Air for a gripper comes down a 4 mm tube and has to turn into the side of its carrier, through a part that also backs up the clamp of an electric lead. Taking the carrier's flat as x 0 and a line 13.7 mm below the robot's face as z 0, the carrier's 2 mm air hole is at y 0, z -1.8, sealed by a 3x1 O-ring, with M3 screws passing at y ±6.6 on the same height; the part lies in a trough 20 mm wide with a round bottom on the datum line, and the trough's end wall, with the lead's 5 mm jacket in a groove, presses on it 25.6 mm out. An M5 push-in fitting with an 8 mm round body stands 16.9 mm out, five wires pass underneath at z -7.9, pressure reaches 8 bar, and 600 are made a year.

Two drillings that meet make the turn: a 2 mm hole from the carrier's side and the M5 port from above. No plug is needed, because each starts at a face that is sealed anyway. The block is milled from 6061 in three set-ups, tumbled and anodised black.

It is 19.9 mm wide, 0.1 mm under the trough, and 25.6 mm long, so it sets the distance between end wall and carrier. Its underside is cut off at z -5.3, which leaves 4.7 mm for the wires.

The O-ring's seat is 0.8 mm deep, a squeeze of 20% on the 1 mm cord. The fitting sits in an 8.4 mm recess, 8.8 mm deep, so that less of it stands above the block. Two cross grooves, 0.5 mm deep, in the far end let the lead's jacket swell in and resist a pull.

The part in CadQuery (millimetres):

```python
"""Air block. Leads the air from the fitting to the carrier; its far end is the clamp for the lead. Origin on the carrier's flat, on the axis of the trough's round bottom; the outlet is the part with the trough."""

from math import radians, tan
import cadquery as cq

OUTLET_Z, OUTLET_TOP = 122.3, 13.5  # axis of its round underside, and its top above that
OUTLET_X = -29.6
TROUGH_W, TROUGH_END = 20, -55.2  # the outlet is open above and toward the carrier
BLOCK_L, BLOCK_FOOT, BLOCK_PLAY = OUTLET_X - TROUGH_END, 117, 0.1  # the air block fills the trough but for a way under it
FITTING_X = -46.5
FITTING_D = 8
FITTING_Z = 127
AIR_Z, AIR_D = 120.5, 2
OUTLET_SCREW_Y = 6.6
BITE_Z, BITE = (126, 131), 0.5  # cross grooves in the block, into which the jacket swells
SEAT_D, SEAT_DEPTH = 5, 0.8  # for O-rings 3 x 1
PITCH = {1.6: 0.35, 2.5: 0.45, 3: 0.5, 4: 0.7, 5: 0.8, 6: 1}
CLEAR = {1.6: 1.8, 2.5: 2.9, 3: 3.4, 4: 4.5, 6: 6.6}
LEAD_IN = 0.3
TAP_DEPTH = {"finger": 5.8, "pad": 5.3, "rod": 6.4, "insert": 5.1, "core": 7.1, "post": 7, "board": 4.7, "valve": 3.6, "outlet": 7.9, "M5": 5.2}
SIDES = (1, -1)


def slope(angle):
    return tan(radians(angle))


def pilot(size):
    return round(size - PITCH[size], 2)


def outlet_section(width, top):
    """Square above and round below, about the outlet's axis."""
    r = width / 2
    return (
        cq.Workplane("YZ")
        .moveTo(r, 0)
        .lineTo(r, top)
        .lineTo(-r, top)
        .lineTo(-r, 0)
        .threePointArc((0, -r), (r, 0))
        .close()
    )


def fitting_hole():
    """The fitting's bore and the M5 air port under it, with the point of a 118 degree drill."""
    bore_r, thread_r, pilot_r = (FITTING_D + 0.4) / 2, 5 / 2, pilot(5) / 2
    top = OUTLET_Z + OUTLET_TOP - FITTING_Z
    depth = FITTING_Z - AIR_Z + 0.7
    return (
        cq.Workplane("XZ", origin=(fitting, 0, FITTING_Z - OUTLET_Z))
        .polyline([
            (0, top),
            (bore_r, top),
            (bore_r, 0),
            (thread_r, 0),
            (thread_r, -TAP_DEPTH["M5"]),
            (pilot_r, -TAP_DEPTH["M5"]),
            (pilot_r, -depth),
            (0, -depth - pilot_r / slope(59)),
        ])
        .close()
        .revolve(360, (0, 0), (0, 1))
    )


air, fitting = AIR_Z - OUTLET_Z, FITTING_X - OUTLET_X

below = (
    cq.Workplane("XY", origin=(0, 0, BLOCK_FOOT - OUTLET_Z))
    .rect(3 * BLOCK_L, 2 * TROUGH_W)
    .extrude(-TROUGH_W)
)
grooves = (
    cq.Workplane("XZ")
    .pushPoints([(-BLOCK_L, z - OUTLET_Z) for z in BITE_Z])
    .polygon(4, 2 * BITE)
    .extrude(TROUGH_W, both=True)
)
screws = (
    cq.Workplane("YZ")
    .pushPoints([(s * OUTLET_SCREW_Y, air) for s in SIDES])
    .circle(CLEAR[3] / 2)
    .extrude(-BLOCK_L)
)
duct = cq.Workplane("YZ", origin=(0, 0, air)).circle(AIR_D / 2).extrude(fitting)
seat = cq.Workplane("YZ", origin=(0, 0, air)).circle(SEAT_D / 2).extrude(-SEAT_DEPTH)

result = (
    outlet_section(TROUGH_W - BLOCK_PLAY, OUTLET_TOP)
    .extrude(-BLOCK_L)
    .cut(below)
    .faces("<X")
    .edges()
    .chamfer(LEAD_IN)
    .cut(grooves)
    .cut(screws)
    .cut(fitting_hole())
    .cut(duct)
    .cut(seat)
)
```
